- Job: hold a drone's rotor motor on the end of its arm, and house the motor's driver board.
- Datum: where the motor's axis crosses the arm's axis; x outward, z up.
- Arm: carbon tube, 28 mm outside, ending at x = -56. A 3.3 mm hole in its top at x = -68 sets the pod's angle.
- Motor: foot at z = 11, four M3 threads on a 30 mm circle at 45°, spigot 20 mm. Its leads come down at x = 0, y = -25.
- Driver board: 67 mm across, underside at z = -7, holes at (24, ±17) and (-29.5, 0). A heat sink closes the pod below it, at z = -11.
- Lamp lens: at the outer end, 14 mm wide, from z = -11 to 6.
- Loads: 50 N of thrust upward and 1.3 N m about the motor's axis.
- The arm's leads arrive through the tube.
- Outdoors, -10 to 40 °C. 12,000 a year, some in a second colour.

Drum, collar and screw bosses make a shape that would be costly to machine, and 12,000 a year pay for a mould. PA6-GF30 is stiff enough for the motor's seat, and a second colour needs only other granules.

The drum is 74 mm across, to clear the 67 mm board, with walls of about 2 mm. A 3 mm deck carries the motor. The underside stays open, so the board goes in from below and the heat sink closes it. Three bosses hang from the deck to the board and take tapping screws.

Thrust bends the joint with 50 N x 56 mm = 2.8 N m at the tube's end. A collar 34 mm long grips the tube there. It is slit underneath, and two M3 screws through lugs close its 28.1 mm bore. A rivet through the top enters the tube's hole, so the angle does not rely on friction. One slide forms the bore; clamp and rivet holes are drilled afterwards.

The part in CadQuery (millimetres):

```python
"""Motor pod."""

from math import atan, cos, degrees, radians, sin, tan
import cadquery as cq

CLEAR3 = 3.4
PILOT = 2.4
BOARD = 1.6
SOCKET_D = 33
RIVET_SEAT = 17.4
RIVET_HOLE = 3.3
LEAD_IN, TUBE_PLAY = 0.6, 0.1  # chamfer of a bore, and a clamp's clearance before it is drawn shut
NYLON_FILLET = 1.2
ROOT_FILLET = 0.6
SEAT_FILLET = 0.5  # at the foot of a tube's bore; the tube's end is chamfered by as much
ARM_D = 28
POD_R, POD_HALF, POD_WALL, POD_DECK, POD_SEAT, POD_END = 37, 11, 2.2, 3, 56, 90
POD_CLAMP_X, POD_CLAMP_Z, POD_LUG = (-77, -66), -20, 5
POD_RIVET_X = -68
POD_BOSSES = [(24, 17), (24, -17), (-29.5, 0)]
LEAD_HOLE_X = -25
DRIVER_Z = -7
LENS_HALF, LENS_TOP = 7, 6
FOOT_CIRCLE = 30
SPIGOT_D = 20


def polar(r, angle):
    return r * cos(radians(angle)), r * sin(radians(angle))


def holes(d, points, start, end, plane="XY"):
    return cq.Workplane(plane).workplane(offset=start).pushPoints(points).circle(d / 2).extrude(end - start)


def turned(profile):
    """Revolves (diameter, x) points about the x axis."""
    return cq.Workplane("XY").polyline([(x, d / 2) for d, x in profile]).close().revolve(360, (0, 0, 0), (1, 0, 0))


def pod_plan(inset, tail, z=0):
    """The drum with its neck, so far inside the skin."""
    r = POD_R - inset
    a, slope = polar(r, 128), tan(radians(38))
    neck = (-40, a[1] - (40 + a[0]) * slope)
    end = (-tail, neck[1] - 1)
    # the neck's corner is rounded between these two points
    lean = degrees(atan(1 / (tail - 40)))
    reach = (22 + inset) * tan(radians(38 - lean) / 2)
    front, back = polar(reach, 38), polar(reach, lean)
    p = (neck[0] + front[0], neck[1] + front[1])
    q = (neck[0] - back[0], neck[1] - back[1])
    return (
        cq.Workplane("XY", origin=(0, 0, z))
        .moveTo(a[0], -a[1])
        .threePointArc((r, 0), a)
        .lineTo(*p)
        .tangentArcPoint(q, relative=False)
        .lineTo(*end)
        .lineTo(end[0], -end[1])
        .lineTo(q[0], -q[1])
        .tangentArcPoint((p[0], -p[1]), relative=False)
        .close()
    )


MOTOR_FOOT = [polar(FOOT_CIRCLE / 2, 45 + 90 * k) for k in range(4)]
drilled = True

r, deck = SOCKET_D / 2, POD_HALF - POD_DECK

pod = pod_plan(0, POD_SEAT - 2).extrude(POD_HALF, taper=2).mirror("XY", union=True)
pod = pod.edges(">Z").fillet(2)

# collar with a pointed end
collar = turned([(0, -50.5), (24, -50.5), (SOCKET_D, -POD_SEAT), (SOCKET_D, -POD_END), (0, -POD_END)])
point = (
    cq.Workplane("XZ")
    .polyline([(-POD_END, 0), (8 - POD_END, r + 1), (-40, r + 1), (-40, -r - 1), (8 - POD_END, -r - 1)])
    .close()
    .extrude(r + 1, both=True)
)
pod = pod.union(collar.intersect(point))

# clamp lugs
lugs = (
    cq.Workplane("XY", origin=(-68, 0, -10))
    .rect(28, 2 * (POD_LUG + 0.1))
    .extrude(-14.5, taper=0.6)
    .intersect(
        cq.Workplane("XZ")
        .polyline([(-83, -10), (-55, -10), (-62, -25), (-83, -25)])
        .close()
        .extrude(6, both=True)
    )
)
pod = pod.union(lugs)
pod = pod.edges(cq.selectors.BoxSelector((-75, -6, -17), (-65, 6, -14))).fillet(NYLON_FILLET)

room = pod_plan(POD_WALL, 50, -POD_HALF).extrude(POD_HALF + deck, taper=1)
room = room.edges(">Z").add(room.faces("<X").edges("not |Y")).fillet(NYLON_FILLET)
pod = pod.cut(room)

pod = pod.union(
    cq.Workplane("XY", origin=(POD_RIVET_X, 0, ARM_D / 2)).circle(8.4 / 2).extrude(RIVET_SEAT - ARM_D / 2, taper=5)
)

bore = ARM_D + TUBE_PLAY
pod = pod.cut(
    turned(
        [
            (0, -49),
            (14, -49),
            (14.2, -52),
            (25, -POD_SEAT),
            (bore, -POD_SEAT),
            (bore, 7.5 - POD_END),
            (bore + 2 * LEAD_IN, -POD_END),
            (0, -POD_END),
        ]
    )
)
pod = (
    pod.edges("%CIRCLE")
    .filter(lambda e: abs(2 * e.radius() - bore) < 0.01 and abs(e.Center().x + POD_SEAT) < 0.1)
    .fillet(SEAT_FILLET)
)

slit = (
    cq.Workplane("YZ", origin=(-POD_END, 0, 0))
    .polyline([(-0.6, -8), (0.6, -8), (0.9, -25), (-0.9, -25)])
    .close()
    .extrude(POD_END - POD_SEAT)
)
pod = pod.cut(slit)

bosses = (
    cq.Workplane("XY", origin=(0, 0, deck))
    .pushPoints(POD_BOSSES)
    .circle(6.4 / 2)
    .extrude(DRIVER_Z + BOARD - deck, taper=1)
)
pod = pod.union(bosses)
pod = pod.edges("%CIRCLE").filter(lambda e: abs(2 * e.radius() - 6.4) < 0.01).fillet(ROOT_FILLET)
pod = pod.cut(holes(PILOT, POD_BOSSES, DRIVER_Z, 3))

lens_window = (
    cq.Sketch()
    .polygon(
        [
            (-LENS_HALF, -POD_HALF),
            (LENS_HALF, -POD_HALF),
            (LENS_HALF - 0.9, LENS_TOP),
            (0.9 - LENS_HALF, LENS_TOP),
            (-LENS_HALF, -POD_HALF),
        ]
    )
    .vertices(">Y")
    .fillet(2.5)
)
pod = pod.cut(cq.Workplane("YZ", origin=(POD_R - 5, 0, 0)).placeSketch(lens_window).extrude(6))

pod = pod.cut(holes(SPIGOT_D + 0.2, [(0, 0)], deck, POD_HALF))
pod = pod.cut(holes(CLEAR3, MOTOR_FOOT, deck, POD_HALF))
pod = pod.cut(holes(7, [(0, LEAD_HOLE_X)], deck, POD_HALF))  # phase leads
if drilled:
    pod = pod.cut(holes(CLEAR3, [(x, POD_CLAMP_Z) for x in POD_CLAMP_X], -8, 8, "XZ"))
    pod = pod.cut(holes(RIVET_HOLE, [(POD_RIVET_X, 0)], 0, 20))

result = pod
```
